Swivel pin for a field cart's caster, turning freely without stops.

Datum: the top face of the fork's crown, on the swivel axis, z up. The crown is 5 mm thick, with a 20.2 mm centre hole and four 6.6 mm holes on a 46 mm circle.

Two angular contact bearings, 20 mm bore and 14 mm wide, stand 6 mm apart; the lower one's underside is at z = 19.6. A 2.5 mm washer and an 8 mm high M16 × 1.5 nut hold them from above. Fixed screw heads come down to z = 11.3, outside a radius of 32 mm.

On one caster a 3 mm sensor lead must rise from the crown's top through the axis. A 7.8 mm slip ring stem enters the upper end by 4.4 mm.

A wheel knock bends the pin by 175 N m. Mud is present. Four a year.

Bending decides the material. A 20 mm journal with an 8 mm bore sees 229 MPa at 175 N m, before the shoulder's notch effect. With a sharp corner under the lower ring, no margin could be counted on there. That corner therefore has a 0.8 mm radius, which the ring's own 1 mm corner clears. The notch then about doubles the stress, to 460 MPa; 42CrMo4, quenched and tempered, yields at 650 MPa in a bar this thick.

The pin is turned from bar. A 62 × 8 mm flange carries four M6 threads, and a 4 mm pilot below centres it in the crown. A 26 mm shoulder rises to z = 19.6 and seats the lower inner ring.

The journal is ground to 19.99 mm, so the rings slide on and the nut can draw them together. Its end and the thread relief lie inside the upper ring, so the washer bears on the ring and not on the pin. The thread ends at z = 65.6, 1.5 mm above the nut.

The 8 mm bore takes the slip ring stem. A 5 mm radial hole through the flange lets the lead in above the crown. If the bore were open below, the tyre could throw mud up to the lead and the slip ring. It is therefore drilled from the top and stops in the flange: the drill's point ends at z = 0.6, and 4.6 mm of steel closes the foot.

Zinc protects the pin, but not the journal: even a thin coat would take up the 0.01 mm that lets the rings slide on. The journal is masked for plating, and greased.

The part in CadQuery (millimetres):

```python
"""Kingpin. z = 0 lies on the crown. The encoder's lead enters at +y, above the crown and out of the mud, and runs up the bore."""

import cadquery as cq

SNUG = 0.01
RAIL = 25.4
RAIL_TOP = 715
RAIL_LOW = RAIL_TOP - RAIL
CROWN_TOP = 670
KINGPIN_BEARING = (20, 47, 14, 29)  # 7204, back to back: they carry 175 N m of a knock at half their static rating
KINGPIN_JOURNAL = KINGPIN_BEARING[0] - SNUG
KINGPIN_GAP = 6  # between the two bearings
KINGPIN_FLANGE_D, KINGPIN_FLANGE_T, KINGPIN_CIRCLE, KINGPIN_PILOT = 62, 8, 46, 4
KINGPIN_SHOULDER, KINGPIN_THREAD, KINGPIN_THREAD_LONG, KINGPIN_BORE = 26, 16, 13, 8
KINGPIN_FILLET = 0.8  # under the lower ring, whose own corner is 1 mm
BORE_FLOOR, DRILL_POINT = 3, 0.3 * KINGPIN_BORE  # the bore is closed below, against mud: where its full width ends, and how far the drill's point goes on
STACK = 2 * KINGPIN_BEARING[2] + KINGPIN_GAP
LEAD_HOLE = 5  # for the encoder's lead, in the kingpin's flange


def half_section(points):
    """The section of a round piece about z, from (diameter, z) pairs."""
    return cq.Workplane("XZ").polyline([(d / 2, z) for d, z in points]).close()


KINGPIN_SEAT = RAIL_LOW - CROWN_TOP  # the lower bearing stands here
KINGPIN_NECK = KINGPIN_SEAT + STACK - 1
KINGPIN_TOP = KINGPIN_NECK + KINGPIN_THREAD_LONG


def kingpin_outline():
    journal, relief = KINGPIN_JOURNAL, KINGPIN_THREAD - 2
    return [(journal - 1, -KINGPIN_PILOT), (journal, 0.5 - KINGPIN_PILOT), (journal, 0), (KINGPIN_FLANGE_D, 0), (KINGPIN_FLANGE_D, KINGPIN_FLANGE_T),
        (KINGPIN_SHOULDER, KINGPIN_FLANGE_T), (KINGPIN_SHOULDER, KINGPIN_SEAT), (journal, KINGPIN_SEAT), (journal, KINGPIN_NECK - 2.5),
        (journal - 1, KINGPIN_NECK - 2), (relief, KINGPIN_NECK - 2), (relief, KINGPIN_NECK + 0.5), (KINGPIN_THREAD, KINGPIN_NECK + 0.5),
        (KINGPIN_THREAD, KINGPIN_TOP - 1), (relief, KINGPIN_TOP)]


kingpin = (
    half_section([(0, -KINGPIN_PILOT), *kingpin_outline(), (KINGPIN_BORE, KINGPIN_TOP), (KINGPIN_BORE, BORE_FLOOR), (0, BORE_FLOOR - DRILL_POINT)])
    .revolve(360, (0, 0, 0), (0, 1, 0))
    .edges("%CIRCLE")
    .filter(lambda e: abs(e.Center().z - KINGPIN_SEAT) < 0.01 and e.radius() < KINGPIN_SHOULDER / 2 - 1)
    .fillet(KINGPIN_FILLET)
)
screw_holes = cq.Workplane("XY").polarArray(KINGPIN_CIRCLE / 2, 45, 360, 4).circle(3).extrude(KINGPIN_FLANGE_T)
lead_hole = cq.Workplane("XZ", origin=(0, 0, KINGPIN_FLANGE_T / 2)).circle(LEAD_HOLE / 2).extrude(-KINGPIN_FLANGE_D)

result = kingpin.cut(screw_holes).cut(lead_hole)
```
